An elastic cord holds a water jug on our trolley, and each end of it needs a hook. The hook goes round a leg of the frame, an upright 16 mm tube with a thin coat of powder. The cord is 6 mm thick and ends in a crimped ferrule 7.8 across and 10 long, which the hook has to hold. Pull in the cord is up to about 50 N, and it leaves the leg going forward.

Space is tight: the jug is 270 across, and seen from above its axis lies 96 ahead of the leg's centre and 126 inward. The hook mustn't press on it. Users put it on and take it off with one hand, wet or cold. 200,000 a year.

The jug decides the layout. A cord box straight ahead of the leg would run into it, so the cord's line sits 10.5 mm to the outer side. The box sits close to the leg, from 18 to 42 ahead of its centre, because the hook turns once the cord pulls: the cord's line passes well outside the leg's centre, and friction on the round tube can't hold the hook against that. The hook turns inward by some 6 degrees, to line up with the cord on its way round the jug, and there the box's inner corner still clears the jug by about 1.5 mm. A box that ended 54 ahead would pass the jug by between 1 and 2 mm only until the cord pulled. The hook would then turn by some 3 degrees, and its corner would stand about 1 mm inside the jug. The pocket in the shorter box is 18.5 long, which takes the ferrule.

The hook bends round the leg with an inner radius of 8, through 170 degrees. Its tip then runs on straight for 11 mm, flared by 15 degrees so that it finds the tube by feel.

It is a PP moulding, 13 high, with a 9 mm band. Grooves from both faces leave a 2.5 web between 2.5 rims, which keeps the walls even. At 50 N and a lever of some 12 mm the band sees about 4 MPa.

The box is open on one face: the ferrule lies in a pocket 8.3 wide and bears on a 3 mm end wall, with a 6.2 hole for the cord. A side pin in the mould forms that hole.

The part in OpenSCAD (millimetres):

```openscad
// Hook. A grooved hook about the frame's leg. Its box, toward -y, holds the cord's crimp.

$fn = 96;

WALL = 2.5;
DRAFT = 0.6;
CORD = 6;
HOOK_R = 8;
HOOK_BAND = 9;
HOOK_H = 13;
HOOK_FLARE = 15;
HOOK_TIP = 11;
HOOK_BOX = 18;
HOOK_END = 42;
HOOK_WALL = 3;
HOOK_CORD_X = -10.5;  // so near the leg, the box clears the jug when the cord turns the hook
HOOK_LEG = 185;       // angle at which the bow runs into the leg
HOOK_DRAFT = 1;

half = HOOK_H / 2;
steps = $fn / 2;
eps = 0.01;

// The point on the bow at an angle, moved along the tangent there
function at(radius, angle, along = 0) = [
    radius * cos(angle) - along * sin(angle),
    radius * sin(angle) + along * cos(angle)
];

function arc(radius, from, to) =
    [for (i = [0 : steps]) at(radius, from + (to - from) * i / steps)];

function band_points(inset) =
    let (
        inner = HOOK_R + inset,
        outer = HOOK_R + HOOK_BAND - inset,
        tip = HOOK_TIP - inset,
        leg = HOOK_BOX - inset
    )
    concat(
        [at(inner, HOOK_FLARE, -tip), at(outer, HOOK_FLARE, -tip)],
        arc(outer, HOOK_FLARE, HOOK_LEG),
        [at(outer, HOOK_LEG, leg), at(inner, HOOK_LEG, leg)],
        arc(inner, HOOK_LEG, HOOK_FLARE)
    );

// Drafted band from z = -below to z = height, with its inset measured at z = 0
module band(inset, height, below = 0) {
    bottom = band_points(inset - below * tan(HOOK_DRAFT));
    top = band_points(inset + height * tan(HOOK_DRAFT));
    n = len(bottom);

    polyhedron(
        points = concat(
            [for (p = bottom) [p.x, p.y, -below]],
            [for (p = top) [p.x, p.y, height]]
        ),
        faces = concat(
            [[for (i = [0 : n - 1]) i]],
            [[for (i = [n - 1 : -1 : 0]) n + i]],
            [for (i = [0 : n - 1]) [i, n + i, n + (i + 1) % n, (i + 1) % n]]
        )
    );
}

// Drafted block from z = -below to z = height, with its size measured at z = 0
module block(size, height, draft, below = 0) {
    bottom = [for (s = size) s + 2 * below * tan(draft)];
    top = [for (s = size) s - 2 * height * tan(draft)];

    translate([0, 0, -below])
        linear_extrude(height = height + below,
                       scale = [top.x / bottom.x, top.y / bottom.y])
            square(bottom, center = true);
}

// Conical fillet where a side of the leg meets the box, from a point at z = 0
module corner(radius, from, to) {
    along = (-HOOK_BOX - radius * sin(HOOK_LEG)) / cos(HOOK_LEG);
    p = at(radius, HOOK_LEG, along);
    r = half * tan(HOOK_DRAFT);

    translate([p.x, p.y, half])
        mirror([0, 0, 1])
            linear_extrude(height = half, scale = 0)
                polygon(concat(
                    [for (i = [0 : 8]) at(r, from + (to - from) * i / 8)],
                    [at(3 * r, (from + to) / 2)]
                ));
}

box_length = HOOK_END - HOOK_BOX;
box_center = [HOOK_CORD_X, -(HOOK_BOX + HOOK_END) / 2];

module half_hook() {
    band(0, half);
    translate(box_center)
        block([HOOK_H, box_length], half, HOOK_DRAFT);
}

// The upper half is drawn from the joined outline, with rounded inner corners,
// the lower from band and box
module body() {
    half_hook();
    corner(HOOK_R + HOOK_BAND, -90, HOOK_LEG - 180);
    corner(HOOK_R, HOOK_LEG, 270);

    mirror([0, 0, 1])
        half_hook();
}

module groove() {
    translate([0, 0, -half])
        band(WALL, half - WALL / 2, eps);
}

// Room for the crimp, open at the bottom
room_length = box_length - HOOK_WALL - WALL;

module room() {
    translate([HOOK_CORD_X, HOOK_WALL - HOOK_END + room_length / 2, -half])
        block([HOOK_H - 2 * WALL + 0.3, room_length], HOOK_H - WALL, DRAFT, eps);
}

// Hole for the cord
module cord() {
    translate([HOOK_CORD_X, -HOOK_END, 0])
        rotate([90, 0, 0])
            cylinder(h = 8, r = CORD / 2 + 0.1, center = true);
}

difference() {
    body();

    // Grooves on both sides, with a web between them
    groove();
    mirror([0, 0, 1])
        groove();

    room();
    cord();
}
```
